This link carries a robot's wrist and its motor. Datum: wrist centre; x right, y rearward, z up.

- Rear flange at y 555: 146 across, pilot 90 x 3, six M8 on 118 from 30°, 6 mm pin at x 59.
- Wrist between its sides: 94 wide, swings ±125° about x, reaches y 100 at z 53.
- Right: reducer, pilot 86, flange 107 seated at x 66, eight M5 on 96. Left: bearing 100 x 10, x −74 to −64.
- Motor, 60 square, crosses at y 190 from x 78, and goes in from the right; the plug box at its tail, 20 wide, reaches y 142; plate M5 at y 146/234, z ±26.
- Covers at x ±78: M4 at y −41 (z ±42), 85/185 (±52), 283 (±44).
- Cable clamp on the axis, y 267: M6, z ±16.5. Lead guide, plug, zero tags: M3. Hose bracket: M5, x ±26, y 172, z 62.
- Loads: 2,700 N m bending at y 720; 216 N m twist.
- 300 yearly.

A fork, a motor bay and a hollow neck in one light piece mean a cored casting: A356, in sand at this volume. The two side openings, needed for motor and leads, also hold and clear the cores.

The fork's inner faces stand 98 mm apart, 2 mm clear of the wrist on each side. The right side locates the reducer. The left bearing only steadies, so its ring slides in its seat.

Behind the motor the body narrows to a tube about 90 mm across with a 7 mm wall. At y 415 it sees 2,700 x 415 / 720 = 1,556 N m, and 1,556,000 / 35,200 mm³ = 44 MPa. Strength is ample; the diameter is there for stiffness.

The neck flares to the rear flange, with a pocket for each M8 screw. Washers on milled seats halve the pressure on the aluminium, from about 360 to 180 MPa at 25 kN of preload. A pillar inside holds the cable clamp on the axis, so the leads twist behind it.

CAD program (build123d, mm):

```python
"""Forearm."""

import math
from functools import cache
from typing import NamedTuple
from build123d import *

class Side(NamedTuple):
    """A side of a piece: u and v lie in it, levels count along w, and it looks toward way * w."""

    u: Vector
    v: Vector
    w: Vector
    way: int = 1
    origin: Vector = Vector()

    @property
    def out(self):
        return self.w * self.way

    @property
    def back(self):
        return self._replace(way=-self.way)

    def point(self, u, v, level):
        return self.origin + self.u * u + self.v * v + self.w * level

    def plane(self, level, u=0, v=0):
        return Plane(self.point(u, v, level), x_dir=self.u, z_dir=self.out)


EX, EY, EZ = Vector(1, 0, 0), Vector(0, 1, 0), Vector(0, 0, 1)
RIGHT, REAR, TOP = Side(EY, EZ, EX), Side(EX, EZ, EY), Side(EX, EY, EZ)
LEFT = RIGHT.back
FRONT = REAR.back


def slanted(place):
    plane = Plane(place)
    return Side(plane.x_dir, plane.y_dir, plane.z_dir, 1, plane.origin)


def polar(r, angle, u=0, v=0):
    return (u + r * math.cos(math.radians(angle)), v + r * math.sin(math.radians(angle)))


def circle_of(pcd, count, start=0, u=0, v=0):
    return [polar(pcd / 2, start + 360 * k / count, u, v) for k in range(count)]


def grid(us, vs):
    return [(u, v) for u in us for v in vs]


def rect(u0, u1, v0, v1, r=0):
    """An outline is a list of corners (u, v, radius)."""
    return [(u0, v0, r), (u1, v0, r), (u1, v1, r), (u0, v1, r)]


def square(half, r, u=0, v=0):
    return rect(u - half, u + half, v - half, v + half, r)


def mirrored(half):
    """The outline whose half above v = 0 is given."""
    return half + [(u, -v, r) for u, v, r in half[::-1] if v]


def turned_by(outline, angle, u=0, v=0):
    return [(*polar(math.hypot(a, b), math.degrees(math.atan2(b, a)) + angle, u, v), r) for a, b, r in outline]


def inset(outline, by):
    """The outline moved inward all round."""
    corners = [Vector(u, v) for u, v, _ in outline]
    sense = math.copysign(1, sum(a.cross(b).Z for a, b in zip(corners, corners[1:] + corners[:1])))
    moved = []
    for k, (corner, (_, _, r)) in enumerate(zip(corners, outline)):
        a, b = (EZ.cross(step.normalized()) * sense for step in (corner - corners[k - 1], corners[(k + 1) % len(corners)] - corner))
        corner = corner + (a + b) * (by / (1 + a.dot(b)))
        moved.append((corner.X, corner.Y, max(r - by * math.copysign(1, a.cross(b).Z * sense), min(r, 2))))
    return moved


class Disc(NamedTuple):
    d: float
    u: float = 0
    v: float = 0


class Slot(NamedTuple):
    """A slot along u."""

    d: float
    travel: float
    u: float = 0
    v: float = 0


class Pocket(NamedTuple):
    """A machined face, seat or bore, from top down to floor. cored: what is open beforehand; island: what stands."""

    name: str
    side: Side
    shape: object
    floor: float
    top: float
    cored: object = None
    island: object = None
    lead: float = 0  # lead-in chamfer at the top; a seat that has one is an H7 fit


class Holes(NamedTuple):
    """kind: drill, sink (flat floor), ream or tap; point: of the drill, in degrees."""

    name: str
    side: Side
    points: list
    top: float
    depth: float
    d: float
    kind: str = "drill"
    through: bool = False
    pitch: float = 0
    point: float = 140


METRIC = {2.5: (0.45, 4.5, 2, 2.9, 6), 3: (0.5, 5.5, 2.5, 3.4, 6), 4: (0.7, 7, 3, 4.5, 8), 5: (0.8, 8.5, 4, 5.5, 10), 6: (1, 10, 5, 6.6, 11),
          8: (1.25, 13, 6, 9, 15), 10: (1.5, 16, 8, 11, 18), 12: (1.75, 18, 10, 13.5, 20), 16: (2, 24, 14, 18, 26)}


def tap_drill(d, pitch):
    return round(d - pitch + 0.01, 1)


class Bolts(NamedTuple):
    """A set of screws: their heads bear at the level seat, their threads start at the level joint."""

    side: Side
    points: list
    m: float
    length: float
    seat: float
    joint: float

    def tapped(self, through=0):
        pitch = METRIC[self.m][0]
        depth = through or math.ceil(self.length - abs(self.seat - self.joint) + 2 * pitch)
        return Holes(f"M{self.m} threads", self.side, self.points, self.joint, depth, self.m, "tap", bool(through), pitch)

    def clear(self, top=None, bottom=None):
        top, bottom = self.seat if top is None else top, self.joint if bottom is None else bottom
        side = self.side if (top - bottom) * self.side.way > 0 else self.side.back
        return Holes(f"holes for M{self.m}", side, self.points, top, abs(top - bottom), METRIC[self.m][3], "drill", True)

    def sunk(self, top, d=0):
        return Holes(f"seats of the M{self.m} heads", self.side, self.points, top, abs(top - self.seat), d or METRIC[self.m][4], "sink")


class Clamp(NamedTuple):
    """A pipe clamp to DIN 3015, of the light series."""

    group: int
    width: float
    height: float
    holes: tuple
    seat: float  # of the screw heads
    bore: float


FOREARM_LENGTH = 720
STOCK = 3  # on cast faces that are machined
FLOAT = 0.02  # play round the outer ring of a bearing that only steadies: it slides in by hand
END_PLAY = 0.5  # behind that ring
NOTCH, NOTCH_DEPTH = 4, 4  # each axis has a zero notch on both its links; at zero a setting blade enters the two


def zero_notch(side, face, inner, outer, angle=0, u=0, v=0):
    """A notch milled in a face, along a ray from u, v."""
    return Pocket("zero notch", side, turned_by(rect(inner, outer, -NOTCH / 2, NOTCH / 2, 1.9), angle, u, v), face - side.way * NOTCH_DEPTH, face)


SMALL_CLAMP = Clamp(3, 50, 36, (-16.5, 16.5), 28, 25)
ZERO_TAG_T = 3
TAG_HOLES = [(-7, 0), (7, 0)]
ALU_WALL = 7
FLANGE_4_D, FLANGE_4_FACE, FLANGE_4_PILOT = 146, -165, 90
BELT_5_SPAN = 190
FOREARM_END = FOREARM_LENGTH + FLANGE_4_FACE
FOREARM_CONE = [(0, FOREARM_END + STOCK, 0), (73, FOREARM_END + STOCK, 0), (73, 538, 6), (50, 490, 60), (45.5, 440, 40), (45.5, 420, 0), (0, 420, 0)]
FOREARM_ROWS = [(440, 44, 44, 42), (400, 47, 45.5, 38), (350, 59, 51, 26), (310, 71, 56, 16), (270, 74, 58.5, 12)]  # y, half width, half height, corner
FORK_IN, SEAM = 49, 78
FORK = mirrored([(-71, 0, 50), (-55, 41, 30), (-24, 57, 30), (278, 61, 25), (308, 34, 20), (314, 0, 60)])
FORK_ROWS = [(FORK_IN, 11), (FORK_IN + 3, 4), (FORK_IN + 11, 0), (SEAM + STOCK, 0)]  # x, inset
SPINE = mirrored([(96, 0, 30), (102, 34, 20), (134, 57, 25), (290, 57, 0)])
BRACKET_PAD, BRACKET_SEAT = rect(-44, 44, 142, 216, 6), 62
FOREARM_POCKETS, FOREARM_SEAT, M8_WASHER = (30, 90, 150, 210, 270, 330), 541, (16, 8.4, 1.6)
FOREARM_BOLTS = Bolts(FRONT, [polar(59, a) for a in FOREARM_POCKETS], 8, 30, FOREARM_SEAT, FOREARM_END)
FOREARM_DOWEL = Holes("dowel hole", REAR, [(59, 0)], FOREARM_END, 9, 6, "ream")
WASHER_SEAT = FOREARM_SEAT + M8_WASHER[2]  # milled in each pocket
SCREW_POCKET, SCREW_POCKET_FLOOR = [(-19, FOREARM_SEAT - 1, 6.5), (-8, 484, 6.5), (8, 484, 6.5), (19, FOREARM_SEAT - 1, 6.5)], 50.5
INDEX_LUG = rect(-76, -55, -11, 11, 3)
COVER_RIGHT_BOLTS = Bolts(RIGHT, [*grid([-41], (-42, 42)), *grid((85, 185), (-52, 52)), *grid([283], (-44, 44))], 4, 20, SEAM + 12, SEAM)
COVER_LEFT_BOLTS = COVER_RIGHT_BOLTS._replace(side=LEFT, seat=-COVER_RIGHT_BOLTS.seat, joint=-SEAM)
BRACKET_T = 4
BRACKET_BOLTS = Bolts(TOP, grid((-26, 26), [172]), 5, 12, BRACKET_SEAT + BRACKET_T, BRACKET_SEAT)
R5_FLANGE = 107
R5_BODY = 86
R5_SEAT = 66
R5_FLANGE_OUT = 76
CASE_5_BOLTS = Bolts(RIGHT, circle_of(96, 8, 22.5), 5, 20, R5_FLANGE_OUT, R5_SEAT)
PLATE_5_T = 5
PLATE_5_BOLTS = Bolts(RIGHT, grid((BELT_5_SPAN - 44, BELT_5_SPAN + 44), (-26, 26)), 5, 14, SEAM + PLATE_5_T, SEAM)
WRIST_BEARING, WRIST_BEARING_X = (80, 100, 10), -64
MOTOR_5_WINDOWS = [square(35, 8, BELT_5_SPAN), rect(BELT_5_SPAN - 52, BELT_5_SPAN, -13, 13, 5)]
CABLE_WINDOW = mirrored([(112, 28, 8), (126, 42, 12), (284, 42, 24)])
FORE_CLAMP_Y, FORE_CLAMP_X, PILLAR_T = 267, SMALL_CLAMP.height / 2, 14
FORE_CLAMP_BOLTS = Bolts(LEFT, grid([FORE_CLAMP_Y], SMALL_CLAMP.holes), 6, 40, FORE_CLAMP_X - SMALL_CLAMP.seat, FORE_CLAMP_X)
ZERO_5_OFFSET = -6  # from axis 5, toward the tool
FORK_TAG, FORK_TAG_FACE = (57, ZERO_5_OFFSET), 58
FORK_TAG_BOLTS = Bolts(TOP, [(FORK_TAG[0] + v, FORK_TAG[1] + u) for u, v in TAG_HOLES], 3, 8, FORK_TAG_FACE + ZERO_TAG_T, FORK_TAG_FACE)
LUG_TAG, LUG_TAG_FACE = (529, 0), INDEX_LUG[0][0]  # beside the index of axis 4
LUG_TAG_BOLTS = Bolts(LEFT, [(LUG_TAG[0] + v, LUG_TAG[1] + u) for u, v in TAG_HOLES], 3, 8, LUG_TAG_FACE - ZERO_TAG_T, LUG_TAG_FACE)
GUIDE_EAR = 2.5
GUIDE_BOLTS = Bolts(LEFT, grid((135, 228), (-48.5, 48.5)), 3, 8, -SEAM - GUIDE_EAR, -SEAM)
WRIST_PLUG = (64, 100)
WRIST_PLUG_BOLTS = Bolts(LEFT, grid((WRIST_PLUG[0] + 6, WRIST_PLUG[1] - 6), [14]), 3, 8, -SEAM - 2, -SEAM)


def pocket_side(angle):
    return slanted(Rot(0, 90 - angle, 0))


WASHER_SEATS = [Pocket("seat of a washer", pocket_side(angle), rect(-15, 15, 526, WASHER_SEAT, 4.5), SCREW_POCKET_FLOOR - 0.5, FLANGE_4_D / 2) for angle in FOREARM_POCKETS]
FOREARM_CUTS = [
    Pocket("right face", RIGHT, inset(FORK, -8), SEAM, SEAM + 4),
    Pocket("room for the reducer's flange", RIGHT, Disc(R5_FLANGE + 1), R5_SEAT, SEAM, Disc(R5_BODY - 8)),
    Pocket("seat of reducer 5", RIGHT, Disc(R5_BODY), FORK_IN - 1, R5_SEAT, Disc(R5_BODY - 8), lead=0.8),
    CASE_5_BOLTS.tapped(), PLATE_5_BOLTS.tapped(), COVER_RIGHT_BOLTS.tapped(),
    Pocket("left face", LEFT, inset(FORK, -8), -SEAM, -SEAM - 4, inset(CABLE_WINDOW, 1)),
    Pocket("bearing seat", LEFT, Disc(WRIST_BEARING[1] + FLOAT), WRIST_BEARING_X + END_PLAY, -SEAM, Disc(76), lead=0.8),
    Pocket("relief for the inner ring", LEFT, Disc(93), WRIST_BEARING_X + 2, WRIST_BEARING_X + END_PLAY, Disc(76)),
    Pocket("way of the trunnion", LEFT, Disc(82), -FORK_IN + 1, WRIST_BEARING_X + 2, Disc(76)),
    COVER_LEFT_BOLTS.tapped(), WRIST_PLUG_BOLTS.tapped(), GUIDE_BOLTS.tapped(), zero_notch(LEFT, INDEX_LUG[0][0], 518, FOREARM_END + 6),
    Pocket("flange", REAR, Disc(FLANGE_4_D + 16), FOREARM_END, FOREARM_END + 4, Disc(62)),
    Pocket("seat of the transition flange", REAR, Disc(FLANGE_4_PILOT), FOREARM_END - 4, FOREARM_END, Disc(62), lead=0.5),
    FOREARM_BOLTS.clear(FOREARM_END, FOREARM_SEAT - 1), FOREARM_DOWEL, *WASHER_SEATS,
    BRACKET_BOLTS.tapped(), FORK_TAG_BOLTS.tapped(), LUG_TAG_BOLTS.tapped(), FORE_CLAMP_BOLTS.tapped(PILLAR_T),
]


def rim(side, level, shape):
    """The wire of a disc, a slot or an outline."""
    if isinstance(shape, Disc):
        return Wire.make_circle(shape.d / 2, side.plane(level, shape.u, shape.v))
    if isinstance(shape, Slot):
        r, a = shape.d / 2, shape.travel / 2
        p = [side.point(shape.u + u, shape.v + v, level) for u, v in ((-a, -r), (a, -r), (a + r, 0), (a, r), (-a, r), (-a - r, 0))]
        return Wire([Edge.make_line(*p[:2]), Edge.make_three_point_arc(*p[1:4]), Edge.make_line(*p[3:5]), Edge.make_three_point_arc(p[4], p[5], p[0])])
    corners, bends = [side.point(u, v, level) for u, v, _ in shape], []
    for k, (corner, (_, _, r)) in enumerate(zip(corners, shape)):
        a, b = ((other - corner).normalized() for other in (corners[k - 1], corners[(k + 1) % len(corners)]))
        half = math.radians(a.get_angle(b)) / 2
        leg = r / math.tan(half)
        bends.append((corner + a * leg, corner + (a + b).normalized() * (r / math.sin(half) - r) if r else None, corner + b * leg))
    edges = []
    for (start, middle, end), following in zip(bends, bends[1:] + bends[:1]):
        edges += [Edge.make_three_point_arc(start, middle, end)] if middle is not None else []
        edges.append(Edge.make_line(end, following[0]))
    return Wire(edges)


def sketch(side, level, shape, *holes):
    return Face(rim(side, level, shape), [rim(side, level, hole) for hole in holes])


def boss(side, start, end, shape, *holes, mode=Mode.ADD):
    """Extrudes a sketch from one level to another."""
    return extrude(sketch(side, start, shape, *holes), amount=abs(end - start), dir=side.w * math.copysign(1, end - start), mode=mode)


def blend(side, rows, ruled=True, mode=Mode.ADD):
    """Lofts through sketches, given as (level, shape)."""
    return loft([sketch(side, level, shape) for level, shape in rows], ruled=ruled, mode=mode)


def drafted(side, start, end, shape, angle=1.5, edge=0, mode=Mode.ADD):
    """A cast boss that narrows from start to end, where its edge is broken."""
    lean, way = abs(end - start) * math.tan(math.radians(angle)), math.copysign(1, end - start)
    rows = [(end - way * edge, inset(shape, lean)), (end - way * edge * 0.3, inset(shape, lean + edge * 0.3)), (end, inset(shape, lean + edge))] if edge else [(end, inset(shape, lean))]
    return blend(side, [(start, shape), *rows], mode=mode)


def spun(side, profile, u=0, v=0, mode=Mode.ADD):
    """Revolves a profile of (radius, level, rounding) about the side's axis through u, v."""
    cut = Side(side.u, side.w, side.v, 1, side.point(u, v, 0))
    return revolve(sketch(cut, 0, [(*p, 0)[:3] for p in profile]), Axis(cut.origin, side.w), mode=mode)


def sleeve(side, start, end, outer, inner=0, u=0, v=0, edge=0, mode=Mode.ADD):
    """A ring or a rod, with its outer edges chamfered."""
    step = math.copysign(edge, end - start)
    outside = [(outer / 2 - edge, start), (outer / 2, start + step), (outer / 2, end - step), (outer / 2 - edge, end)] if edge else [(outer / 2, start), (outer / 2, end)]
    return spun(side, [(inner / 2, start), *outside, (inner / 2, end)], u, v, mode)


def hole_solid(holes, u, v):
    """One hole as the drill, reamer or tap leaves it."""
    r, depth, tip = holes.d / 2, holes.depth, math.tan(math.radians(90 - holes.point / 2))
    profile = [(0, -1), (r, -1), (r, depth)]
    if holes.through:
        profile = [(0, -1), (r, -1), (r, depth + 1), (0, depth + 1)]
    elif holes.kind == "sink":
        profile += [(0, depth)]
    else:
        core, more = {"tap": (tap_drill(holes.d, holes.pitch) / 2, 2 * holes.pitch), "ream": (r - 0.1, 1), "drill": (r, 0)}[holes.kind]
        profile += [(core, depth), (core, depth + more)] * bool(more) + [(0, depth + more + core * tip)]
    plane = holes.side.plane(holes.top, u, v)
    return Solid.revolve(Face(Wire.make_polygon([plane.origin + plane.x_dir * a - plane.z_dir * b for a, b in profile])), 360, Axis(plane.origin, plane.z_dir))


def machine(*cuts):
    """Takes faces, seats and holes off the piece in hand."""
    for cut in cuts:
        if isinstance(cut, Holes):
            add([hole_solid(cut, u, v) for u, v in cut.points], mode=Mode.SUBTRACT)
            continue
        side, top = cut.side, cut.top + cut.side.way * 0.5
        boss(side, cut.floor, top, cut.shape, *[cut.island] * bool(cut.island), mode=Mode.SUBTRACT)
        if cut.lead:
            r = cut.shape.d / 2
            spun(side, [(r - 1, top), (r + cut.lead + 0.5, top), (r - 1, cut.top - side.way * (cut.lead + 1))], cut.shape.u, cut.shape.v, Mode.SUBTRACT)


def eased(rows, step):
    """Rows at even steps of their first number, on curves that pass through the given ones and never overshoot."""
    rates = [[(q - p) / (b[0] - a[0]) for p, q in zip(a, b)] for a, b in zip(rows, rows[1:])]
    slopes = [rates[0], *([2 * p * q / (p + q) if p * q > 0 else 0 for p, q in zip(a, b)] for a, b in zip(rates, rates[1:])), rates[-1]]
    count, even = round(abs(rows[-1][0] - rows[0][0]) / step), []
    for i in range(count + 1):
        at = rows[0][0] + (rows[-1][0] - rows[0][0]) * i / count
        k = max(k for k in range(len(rows) - 1) if (at - rows[k][0]) * (rows[-1][0] - rows[0][0]) >= 0)
        h = rows[k + 1][0] - rows[k][0]
        t = (at - rows[k][0]) / h
        even.append([(1 + 2 * t) * (1 - t) ** 2 * a + t * (1 - t) ** 2 * h * p + t * t * (3 - 2 * t) * b + t * t * (t - 1) * h * q
                     for a, b, p, q in zip(rows[k], rows[k + 1], slopes[k], slopes[k + 1])])
    return even


def forearm_section(half, high, corner):
    """Both flanks lean away from the parting at z = 0."""
    return mirrored([(half, 0, 0), (half - high * 0.03, high, corner), (high * 0.03 - half, high, corner), (-half, 0, 0)])


@cache
def forearm_body():
    with BuildPart() as body:
        spun(REAR, FOREARM_CONE)
        blend(REAR, [(y, forearm_section(*row)) for y, *row in eased(FOREARM_ROWS, 21)], ruled=False)
        boss(RIGHT, -FORK_IN - 14, FORK_IN + 14, SPINE)
        for hand in (-1, 1):
            blend(RIGHT, [(hand * x, inset(FORK, by)) for x, by in FORK_ROWS])
        drafted(TOP, 50, BRACKET_SEAT, BRACKET_PAD, 6)
        drafted(TOP, 45, FORK_TAG_FACE, turned_by(rect(-6.5, 7, -14, 14, 3), 0, *FORK_TAG), 4)
        boss(REAR, 522, FOREARM_END - 2, INDEX_LUG)
        for angle in FOREARM_POCKETS:
            boss(pocket_side(angle), SCREW_POCKET_FLOOR, FLANGE_4_D / 2 + 2, SCREW_POCKET, mode=Mode.SUBTRACT)
    return body.part


@cache
def forearm_room():
    with BuildPart() as room:
        blend(REAR, [(y, rect(ALU_WALL - half, half - ALU_WALL, ALU_WALL - high, high - ALU_WALL, corner - 6)) for y, half, high, corner in FOREARM_ROWS])
        boss(REAR, 430, FOREARM_END + 8, Disc(68))
        boss(RIGHT, -SEAM + 15, SEAM - 15, mirrored([(104, 0, 24), (109, 30, 14), (136, 50, 18), (280, 50, 5)]))
        boss(TOP, 46, 60, rect(-36, 36, 162, 182, 8), mode=Mode.SUBTRACT)
        for point in COVER_RIGHT_BOLTS.points[-2:]:
            for hand in (-1, 1):
                sleeve(RIGHT, hand * (SEAM - 16), hand * SEAM, 13, 0, *point, edge=2, mode=Mode.SUBTRACT)
        boss(TOP, -60, 60, rect(FORE_CLAMP_X, FORE_CLAMP_X + PILLAR_T, FORE_CLAMP_Y - 14, FORE_CLAMP_Y + 14, 3), mode=Mode.SUBTRACT)
        for window in MOTOR_5_WINDOWS:
            boss(RIGHT, 50, SEAM + 8, window)
        boss(LEFT, -50, -SEAM - 8, CABLE_WINDOW)
        boss(RIGHT, FORK_IN - 5, SEAM + 8, Disc(R5_BODY - 2 * STOCK))
        boss(LEFT, 5 - FORK_IN, -SEAM - 8, Disc(77))
    return room.part


with BuildPart() as forearm:
    add(forearm_body())
    add(forearm_room(), mode=Mode.SUBTRACT)
    machine(*FOREARM_CUTS)

result = forearm.part
```
